Between the positive pole of a 48 V battery and its main fuse we need a short conductor for 150 A, at 3.5 A/mm² or less away from its joints.

Start from the centre of the pole's flat top. An upright M6 stud stands there, up to 1.75 mm off its place along the row.

The fuse's M8 stud, also upright, is 56.35 forward and 14.5 to the left, seen from the front. The conductor lies there on a nut whose face is 3 higher than the pole, and the fuse's blade is clamped on top of it. The fuse's round body, 26.9 across, begins 10.75 to the right of that stud, at its level.

The fuse sits on the steel clamp plate; the pole moves as its cell swells, and must not be strained. An insulating cover lies 24.9 above the pole. Dry rooms; 300 a year.

One end is fixed to steel and the other moves with a cell, so the strap must yield in between. I stack ten copper leaves of 0.3 mm, weld them under pressure at both ends only, and tin them. The loose middle rises in a hump, about 9 mm high on its underside, that flexes as the pole moves. The section is 20 × 3, so 150 A makes 2.5 A/mm².

The same middle part leads 14.5 to the left, and the fuse end sits 3 higher than the pole end, so both lie flat on their seats. The sideways step is finished just behind the fuse's body. Beside the body the strap runs straight, 10 mm either side of the stud, and passes it with 0.75 to spare.

At the pole a slot of 10 × 7 lets the stud lie 2 mm off. At the fuse a plain 9 mm hole is enough for M8.

The part in build123d (millimetres):

```python
"""Fuse strap. From the pack's positive pole (the origin) forward, over its hump and aside to the fuse."""

from build123d import *

CLEAR = {3: 3.4, 4: 4.5, 5: 5.5, 6: 6.6, 8: 9}  # ISO 273 clearance holes
CELL_T = 71.7
POLE_X = 61.5
CELLS = 8  # a tier
LINER = 1
SEPARATOR = 0.5
FOAM_SQUEEZED = 3.7
CELL_PITCH = CELL_T + SEPARATOR + FOAM_SQUEEZED
SHIMS = 2  # at each end, as thick as a liner
STACK = (CELLS - 1) * CELL_PITCH + CELL_T + 2 * (1 + SHIMS) * LINER
STACK_REAR = 684
STACK_FRONT, STACK_Y = STACK_REAR - STACK, STACK_REAR - STACK / 2
CELL_DY = [(k - (CELLS - 1) / 2) * CELL_PITCH for k in range(CELLS)]
FIRST_Y = STACK_Y + CELL_DY[0]
HOLD_SCREW_OUT = 17.5
BAR_T = 3
BAR_W = 20
BAR_CORNER = 4
HUMP = (42, 10)
HUMP_BEND = 6
END_SLOT = (10, 7)
LAP_END = 11
FUSE_PITCH = 42.9  # class T to UL 248-15, 110 to 200 A, on M8 studs
FUSE_X, FUSE_Y = [-76 + FUSE_PITCH * k for k in range(2)], STACK_FRONT - HOLD_SCREW_OUT
STRAP_FLAT = 14  # from the middle of pole or fuse stud to the corner where hump and sideways step begin


def folded(plane, path, t, r=None):
    """A band t wide on the left of path, with inside radius r at each corner: the section of a bent sheet."""
    r = r or t
    points = [Vector(p) for p in path]
    ways = [(b - a).normalized() for a, b in zip(points, points[1:])]
    lefts = [Vector(-w.Y, w.X) for w in (ways[0], *ways, ways[-1])]
    others = [p + (a + b) * (t / (1 + a.dot(b))) for p, a, b in zip(points, lefts, lefts[1:])]
    with BuildSketch(plane) as section:
        Polygon(*points, *reversed(others), align=None)
        for p, q, a, b in zip(points[1:], others[1:], ways, ways[1:]):
            inside, outside = (q, p) if a.cross(b).Z > 0 else (p, q)
            fillet(section.vertices().sort_by_distance(inside)[0], r)
            fillet(section.vertices().sort_by_distance(outside)[0], r + t)
    return section.sketch


span, aside = FIRST_Y - FUSE_Y, FUSE_X[0] + POLE_X
stations = (-span - LAP_END, STRAP_FLAT - span, -STRAP_FLAT, LAP_END)
with BuildPart() as part:
    extrude(folded(Plane.YZ, [(stations[0], BAR_T), (stations[1], BAR_T), (-span / 2, HUMP[1]), (stations[2], 0), (stations[3], 0)], BAR_T, HUMP_BEND), span, both=True)
    with BuildSketch():
        add(folded(Plane.XY, [(x + BAR_W / 2, y) for x, y in zip((aside, aside, 0, 0), stations)], BAR_W, BAR_CORNER))
        SlotOverall(*END_SLOT, rotation=90, mode=Mode.SUBTRACT)
        with Locations((aside, -span)):
            Circle(CLEAR[8] / 2, mode=Mode.SUBTRACT)
    extrude(amount=HUMP[1] + 2 * BAR_T, mode=Mode.INTERSECT)

result = part.part
```
